Four buttons on a robot's base each release one axis brake by hand. A knee or a dropped tool must not press one, as the arm would sink.

- The buttons stand in a row, 36 mm apart, on a 3 mm sheet cover. Their heads are 18 mm across and 2.3 mm high.
- A fingertip must still reach each button on purpose.
- The cover has two 4.5 mm holes on the row's line, 77 mm either side of its middle. M4 x 12 screws come up through them from inside.
- Keep within 30 mm of the row's line and within 110 mm of its middle, clear of the cover's own screws.
- Dusty hall, touched by hand. 300 a year.

The simplest guard is a plate thicker than the buttons are high, with a hole over each one. I make it 10 mm thick, so the heads lie 7.7 mm below its face. A knee or a flat tool bridges the holes. Each is 22 mm wide, which clears the 18 mm head by 2 mm all round and admits a fingertip.

It also admits a screwdriver or a hex key that falls end-on, and that can press the button. The open plate would keep off knees and flat tools only, so a lid lies over all four holes, and the guard isn't fitted without it. The lid is a piece of its own. I ask its designer for 2 mm stainless steel sheet, 50 x 172 mm, with a spring hinge welded on top along one long edge, so that it shuts by itself. Its other long edge stands out 8 mm beyond the plate, for a fingertip to lift it.

The plate has three M3 threads for the hinge in one long edge, 8 mm deep and 36 mm apart, where they pass between the button holes. They take M3 x 8 screws. The hinge's pin lies level with the lid's top, 12 mm above the cover, so its leaf on the plate may be 12 mm wide at most. The hinge too may stand out 8 mm, which keeps all within 21 + 8 = 29 mm of the row's line while the lid is shut.

The outline is 42 x 172 mm with 10 mm corners. That leaves 10 mm of metal beside the holes and room at both ends for the screws.

The M4 threads are in the plate itself. The screws pass 3 mm of cover and reach 9 mm into the 10 mm, so nothing stands out under the lid and the guard can't be taken off from outside. The hinge's screws can be reached from there, and go in with thread locker.

It is laser-cut from 6061-T6, deburred, drilled in one long edge for the hinge, tapped in a jig and anodised. The edges are drawn sharp; as hands touch them, all are broken by 0.5 mm before anodising, those of the holes too.

CAD program (CadQuery, mm):

```python
"""Button guard, drawn from the middle of the cover's outer face: the row of buttons runs along y at x = 72."""

import math
import cadquery as cq

PITCH = {3: 0.5, 4: 0.7, 5: 0.8, 6: 1, 8: 1.25, 10: 1.5, 12: 1.75, 16: 2, 20: 2.5, 24: 3}
TAP_DRILL = {3: 2.5, 4: 3.3, 5: 4.2, 6: 5, 8: 6.8, 10: 8.5, 12: 10.2, 16: 14, 20: 17.5, 24: 21}
DRILL_POINT = 140
BUTTONS = tuple((72, 36 * (k - 1.5)) for k in range(4))
BUTTON_GUARD, GUARD_THICK, GUARD_BORE, BUTTON_GUARD_SCREWS = (42, 172), 10, 22, ((72, 77), (72, -77))  # the buttons lie sunk in it


def tapped_hole(d, depth):
    """The tool for a blind tapped hole that runs along -x from the origin."""
    r, core, point = d / 2, TAP_DRILL[d] / 2, 1 / math.tan(math.radians(DRILL_POINT / 2))
    floor = depth + 3 * PITCH[d]
    return (
        cq.Workplane("XY")
        .polyline([(1, 0), (1, r), (-depth, r), (-depth, core), (-floor, core), (-floor - core * point, 0)])
        .close()
        .revolve(360, (0, 0, 0), (1, 0, 0))
    )


LID_EDGE = (BUTTONS[0][0] + BUTTON_GUARD[0] / 2, 0, GUARD_THICK / 2)  # the long edge that carries the lid's spring hinge
LID_SCREWS = ((-36, 0), (0, 0), (36, 0))  # along that edge, between the buttons

plate = (
    cq.Workplane("XY", origin=(BUTTONS[0][0], 0, 0))
    .box(*BUTTON_GUARD, GUARD_THICK, centered=(True, True, False))
    .edges("|Z")
    .fillet(10)
    .faces(">Z")
    .workplane(origin=(0, 0, 0))
    .pushPoints(BUTTONS)
    .hole(GUARD_BORE)
    .faces(">Z")
    .workplane(origin=(0, 0, 0))
    .pushPoints(BUTTON_GUARD_SCREWS)
    .hole(4)
)

lid_screw = tapped_hole(3, 8).translate(LID_EDGE)
for y, z in LID_SCREWS:
    plate = plate.cut(lid_screw.translate((0, y, z)))

result = plate
```
